A cup wind sensor counts turns with a magnetic pickup that stands beside its mast, under the passing magnets. This part holds the pickup.

- Mast: round, 32 mm across and fixed; the part is glued to it.
- Pickup: a rod 12 mm across and 88.5 mm long, upright, 43 mm from the mast's axis. Its foot is level with the part's underside, and it is glued in.
- The magnets pass 3 mm above the pickup's top.
- The part's underside is 8 mm above the sensor's body. The cups sweep 60 mm above that underside.
- The pickup's lead comes up from below and needs something to be tied to.
- Rain, sun and wind; no other load. 20 a year.

There is almost no load here, only position, and 20 a year pay for no mould. I have the arm sintered in PA12: a ring round the mast with a short bar, in one piece.

What matters is that the pickup stands upright. Both bores are 22 mm deep and 0.1 mm over their rods. Sintering alone holds only about 0.3 mm either way, so I have both bores sintered 0.5 mm small and then bored out to 32.1 and 12.1 mm in one clamping. Before the glue sets, the arm could lean on the mast and the pickup in the arm, together by 2 × 0.1 × 88.5 / 22 = 0.8 mm at the pickup's top. That is sideways, and little for a pickup 12 mm across. The gap of 3 mm changes only by about 43 × 0.1 / 22 = 0.2 mm, as the arm leans. At 22 mm high the arm also stays well under the cups.

The ring is 42 mm across and the bar 22 mm wide, which leaves about 5 mm of wall round mast and pickup. The bar runs on to 82 mm from the axis. A 14 mm hole through its end takes the tie for the lead. The end is rounded.

CAD program (CadQuery, mm):

```python
"""Pickup arm."""

import cadquery as cq

PICKUP_R = 43

slab = (
    cq.Workplane("XY")
    .box(70, 22, 22, centered=(True, True, False))
    .edges("|Z")
    .fillet(10)
    .translate((47, 0, 0))
)

arm = (
    cq.Workplane("XY")
    .circle(42 / 2)
    .extrude(22)
    .union(slab)
    .faces(">Z")
    .workplane(origin=(0, 0, 22))
    .hole(32.1)
    .pushPoints([(PICKUP_R, 0)])
    .hole(12.1)
    .pushPoints([(68, 0)])
    .hole(14)  # for the lead's tie
)

result = arm
```
